- Job: collects filtrate under a vacuum filter head and carries that head on the bench.
- Holds at least 900 mL; the level must stay visible.
- Top joint: male ground cone 40/35, taper 1 in 10 on the diameter, 40 mm at its wide end (the datum), 35 mm long, narrow end up.
- A 10 mm tube hangs on the axis inside the cone, down to 5 mm above the datum. Air must pass freely around it.
- Head: 0.53 kg, centred 110 mm above the datum and 20 mm off the axis, plus 0.3 kg of liquid on the axis at 170 mm.
- Must not tip on a 10° slope.
- Load: 1 bar from outside.
- Room: 150 mm across; datum at most 230 mm above the bench. Mass up to 0.75 kg.
- Water, methanol, ethanol; autoclave at 121 °C.
- 6,000 a year.

Solvents, heat and a visible level point to borosilicate glass. At 6,000 a year a blow mould pays. The cone is blown with stock on it and ground afterwards.

The slope sets the shape. With the head full, the centre of mass lies about 213 mm up and 8 mm off the axis, so a standing ring of 50 mm radius tips at about 11°. A conical body 131 mm across gives that ring inside a rounded heel, and holds about 1 L below the shoulder at 160 mm.

Vacuum sets the thicknesses. The side wall is 3.4 mm and only sees 1.9 MPa of compression. The floor is in tension, so it is 5.3 to 6 mm thick and domed up by 7 mm. Nothing holds it short of the side wall, 62 mm out. As a flat disc clamped there it would see 0.75 × 0.1 × (62/5.3)² = 10.3 MPa, over the 7 MPa I allow, and I have no sum for what the dome takes off that. So before the mould is made, the floor must become at least 7 mm thick throughout: 0.75 × 0.1 × (62/7)² = 5.9 MPa, for about 40 g more glass.

The neck's bore narrows to 30 mm at the top, which leaves 10 mm all round the hanging tube.

CAD program (CadQuery, mm):

```python
"""Flask, standing on the bench at z = 0; the cone's wide end, the datum, is at z = JOINT_Z."""

import cadquery as cq

JOINT_R, JOINT_LENGTH, JOINT_Z = 40 / 2, 35, 182
JOINT_TIP_R = JOINT_R - JOINT_LENGTH / 10 / 2
FLASK_R, FLASK_TOP, FLASK_SHOULDER, FLASK_BELLY, HEEL_R = 131 / 2, JOINT_Z + JOINT_LENGTH, 160, 26, 15.5
FLASK_WALL, FLOOR, DOME = 3.4, 6, 7
FLASK_BODY = [(0, DOME), (21, DOME, 120), (45, 0, 20), (FLASK_R, 0, HEEL_R), (FLASK_R, FLASK_BELLY, 25), (25.5, FLASK_SHOULDER, 6),
              (20.5, FLASK_SHOULDER + 3, 3), (22, JOINT_Z - 8, 8)]
FLASK_CONE = [(JOINT_R, JOINT_Z - 2), (JOINT_R, JOINT_Z), (JOINT_TIP_R, FLASK_TOP, 0.8)]
FLASK_ROOM = [(0, DOME + FLOOR), (21, DOME + FLOOR, 110), (45, FLOOR - 0.5, 16), (FLASK_R - FLASK_WALL, FLOOR - 0.5, 12.5),
              (FLASK_R - FLASK_WALL, FLASK_BELLY, 22), (22.8, FLASK_SHOULDER - 2.5, 4), (17, FLASK_SHOULDER + 1, 6),
              (18.5, JOINT_Z - 8, 8), (16.5, JOINT_Z - 2, 8), (15, FLASK_TOP)]


def outline(points):
    """A polygon whose corners are rounded where a point has a third number."""
    sketch = cq.Sketch().polygon([p[:2] for p in [*points, points[0]]])
    for u, v, radius in (p for p in points if len(p) == 3):
        sketch = sketch.reset().vertices(cq.selectors.NearestToPointSelector((u, v, 0))).fillet(radius)
    return sketch.reset()


flask = (
    cq.Workplane("XZ")
    .placeSketch(outline([*FLASK_BODY, *FLASK_CONE, *FLASK_ROOM[::-1]]))
    .revolve(360, (0, 0, 0), (0, 1, 0))
)

result = flask
```
